A cargo drone stands on two runners, and this is the right one as seen from the front. Take the front leg's centre as zero, backward as positive. Leg fittings with saddles for a 20 mm round sit at 0 and 430 mm, leaning 26.7 degrees from vertical toward the other runner. Each is drawn down by an M5 bolt from the far side, inside an 8 mm sleeve that enters with it. At 215 mm an eye of 20.1 mm bore, 24 mm long, joins the cross brace. Foam sleeves of 19.4 mm bore slide over the rest. A 15.8 mm plug with a 2 mm head is glued into each end.

A hard landing brings 380 N down each leg, and a stone may lie anywhere between them. The tail must not dig in when the aircraft settles backward. The yearly number is 300.

The worst stone lies midway between the legs: 760 N on a 430 mm span gives 82 N m. A 6061-T6 tube of 20 x 2 mm has 464 mm3 of section, so it sees 176 MPa, under yield. The most stressed place is also where the brace's eye sits, so I drill nothing there; the eye simply goes round the tube.

At each leg there are two different holes in line. The one under the saddle is 5.5 mm for the bolt, and the one opposite is 8.2 mm, so the sleeve can enter and bear inside the far wall. The bolt then can't crush the tube.

The runner starts 107 mm ahead of the front leg. Behind the rear leg it stays straight for 31 mm, clear of the fitting, then bends up 30 degrees on an 80 mm radius, four diameters. A straight 94 mm tail follows.

CAD program (CadQuery, mm):

```python
"""Right skid, as seen from the front.

x points away from the other skid, y backward and z up. The front leg's centre is at y = -276.1, on the tube's axis.
"""

import math
import cadquery as cq


def sin(degrees):
    return math.sin(math.radians(degrees))


def cos(degrees):
    return math.cos(math.radians(degrees))


def tan(degrees):
    return math.tan(math.radians(degrees))


CLEAR = {2.5: 2.9, 3: 3.4, 4: 4.5, 5: 5.5, 6: 6.6}  # clearance holes
TUBE_D = 20
TUBE_WALL = 2
FOAM_D = 36
SKID_Z = FOAM_D / 2
SKID_FRONT = -385
SKID_BEND_Y = 185
SKID_R = 80
SKID_RISE = 30
SKID_TAIL = 96
HOOP_Y = 215
HOOP_Z = 453
SPLAY = 26.5
RAKE = 8
HOOP_H = (HOOP_Z - SKID_Z) / cos(RAKE)
BRACE_Y = -HOOP_H * sin(RAKE)
TEE_ROLL = math.degrees(math.atan(tan(SPLAY) / cos(RAKE)))
BUNG_HEAD = 2
STAY_D = 8


def bolt_place(end):
    """On a skid, in its own frame: z toward the leg at that end."""
    return cq.Plane(
        origin=(0, BRACE_Y + end * HOOP_Y, 0),
        xDir=(0, 1, 0),
        normal=(-sin(TEE_ROLL), 0, cos(TEE_ROLL)),
    )


def swept_tube(path, start, outside, bore):
    return (
        cq.Workplane("XZ", origin=(0, start, 0))
        .circle(outside / 2)
        .circle(bore / 2)
        .sweep(path)
    )


def skid_path(start, short=0):
    return (
        cq.Workplane("YZ")
        .moveTo(start, 0)
        .lineTo(SKID_BEND_Y, 0)
        .threePointArc(
            (SKID_BEND_Y + SKID_R * sin(SKID_RISE / 2), SKID_R * (1 - cos(SKID_RISE / 2))),
            (SKID_BEND_Y + SKID_R * sin(SKID_RISE), SKID_R * (1 - cos(SKID_RISE))),
        )
        .polarLine(SKID_TAIL - short, SKID_RISE)
        .wire()
    )


front = SKID_FRONT + BUNG_HEAD
runner = swept_tube(skid_path(front, BUNG_HEAD), front, TUBE_D, TUBE_D - 2 * TUBE_WALL)

depth = 4
for end in (-1, 1):
    for turn, diameter in ((1, CLEAR[5]), (-1, STAY_D + 0.2)):
        drill = (
            cq.Workplane(bolt_place(end))
            .workplane(offset=turn * (TUBE_D / 2 - depth))
            .circle(diameter / 2)
            .extrude(turn * (depth + 1))
        )
        runner = runner.cut(drill)

result = runner
```
